Please design the seat for one 9 V block battery on a small mobile robot; six a year.

The block lies on edge: 17.5 mm wide, 26.5 mm high, 46 mm long, 42 g. Its underside must be 14 mm above the chassis floor. Datum is the floor, on the block's centre line, at its front end; y runs rearward.
- Floor holes for M2: y = -5.5 and 42.5, on the centre line.
- The floor ends at y = 46. A motor cover's foot comes back to y = -12.
- Frame walls stand 9.2 mm to either side.
- At the block's rear end a snap connector pushes on. Its two rings are 7.6 mm across, one above the other on the centre line. Its body, 12 mm wide, begins 2.5 mm behind the block.
- A 7 mm elastic strap goes round block and seat at y = 27 to 34.

The robot accelerates at 0.8 m/s² on slopes of 5%. Users change the block by hand.

On the move, a 42 g block needs location more than strength: along its length it pushes with only 0.042 × (0.8 + 0.49) = 0.05 N. One piece of 1 mm 5052 aluminium, laser-cut and folded, does it without tooling.

The middle strip, 8 mm wide, is bent to a hat. Its two feet lie on the floor with a 2.4 mm hole each, and its top is at 14 mm. There the sheet widens to 16 mm over 32 mm of the block's length, and clears the walls by 1.2 mm.

Four lips, 3 mm wide, stand 3.5 mm up at the corners and stop the block after 0.4 mm at either end. They sit at the outer edges with 10 mm between them, so the 7.6 mm rings of the snap pass with 1.2 mm on each side. The snap's wider body stays behind the lips, by 0.7 mm with the block fully forward. To change the block, the user slips the strap off and lifts the block over the lips. The snap loads the lips far harder than driving does. Pushed at the top, a pair of them begins to bend at 2 × 160 MPa × 0.5 mm³ / 4 mm = 40 N, and a tight snap may come near that. So the user holds the block while pushing the snap on or pulling it off.

CAD program (FreeCAD, mm):

```python
"""Battery shelf. The brief's datum, the floor at the block's front end, is at x = 0, y = 32, z = 8 here."""

import FreeCAD as App
import Part
from FreeCAD import Vector

SIDES = -1, 1
M2_CLEAR = 2.4
THICK, THIN = 1.5, 1.0
FLOOR_Z = 6.5
FLOOR_TOP = FLOOR_Z + THICK
CELL_LONG = 46
CELL_Y = 32
CELL_Z = 22
SHELF_WIDE, SHELF_LEG, SHELF_Y, SHELF_FOOT, SHELF_SCREW = 16, 8, (32, 69), 9, 5.5
LIP_WIDE, LIP_HIGH, LIP_PLAY = 3, 3.5, 0.4  # lips stop each block at both ends, either side of its snap


def bent(points, thick, x, wide):
    """A sheet that is folded square along this middle line of (y, z) points, centred on x."""
    radius = 1.5 * thick

    def left(direction):
        return Vector(1, 0, 0).cross(direction) * (thick / 2)

    # up one side of the sheet, across its end, and back along the other side
    edges = []
    for path in (points, points[::-1]):
        path = [Vector(x - wide / 2, y, z) for y, z in path]
        ways = [(b - a).normalize() for a, b in zip(path, path[1:])]
        at = path[0] + left(ways[0])
        for corner, u, v in zip(path[1:-1], ways, ways[1:]):
            start = corner - u * radius + left(u)
            end = corner + v * radius + left(v)
            centre = corner + (v - u) * radius
            middle = centre + (u - v).normalize() * (start - centre).Length
            edges.append(Part.LineSegment(at, start).toShape())
            edges.append(Part.Arc(start, middle, end).toShape())
            at = end
        end = path[-1] + left(ways[-1])
        edges.append(Part.LineSegment(at, end).toShape())
        edges.append(Part.LineSegment(end, path[-1] - left(ways[-1])).toShape())
    return Part.Face(Part.Wire(edges)).extrude(Vector(wide, 0, 0))


def bores(shape, spots, d, start=-200, end=200):
    """Cuts upright holes, from start to end."""
    return shape.cut([Part.makeCylinder(d / 2, end - start, Vector(x, y, start)) for x, y in spots])


def cradle(y, z):
    """The middle line of a strip under the block that begins at y and lies on z, with a lip at each end."""
    front, rear = y - LIP_PLAY - THIN / 2, y + CELL_LONG + LIP_PLAY + THIN / 2
    return [(front, z + LIP_HIGH), (front, z - THIN / 2), (rear, z - THIN / 2), (rear, z + LIP_HIGH)]


front, rear = SHELF_Y
low, high = FLOOR_TOP + THIN / 2, CELL_Z - THIN / 2
line = [(front - SHELF_FOOT, low), (front + THIN / 2, low), (front + THIN / 2, high), (rear - THIN / 2, high), (rear - THIN / 2, low), (rear + SHELF_FOOT, low)]

leg = bent(line, THIN, 0, SHELF_LEG)
top = Part.makeBox(SHELF_WIDE, rear - front - 5 * THIN, THIN, Vector(-SHELF_WIDE / 2, front + 2.5 * THIN, high - THIN / 2))
strips = [bent(cradle(CELL_Y, CELL_Z), THIN, side * (SHELF_WIDE - LIP_WIDE) / 2, LIP_WIDE) for side in SIDES]
shelf = top.multiFuse([leg] + strips).removeSplitter()
shelf = bores(shelf, [(0, front - SHELF_SCREW), (0, rear + SHELF_SCREW)], M2_CLEAR)

result = shelf
Part.show(result)
```
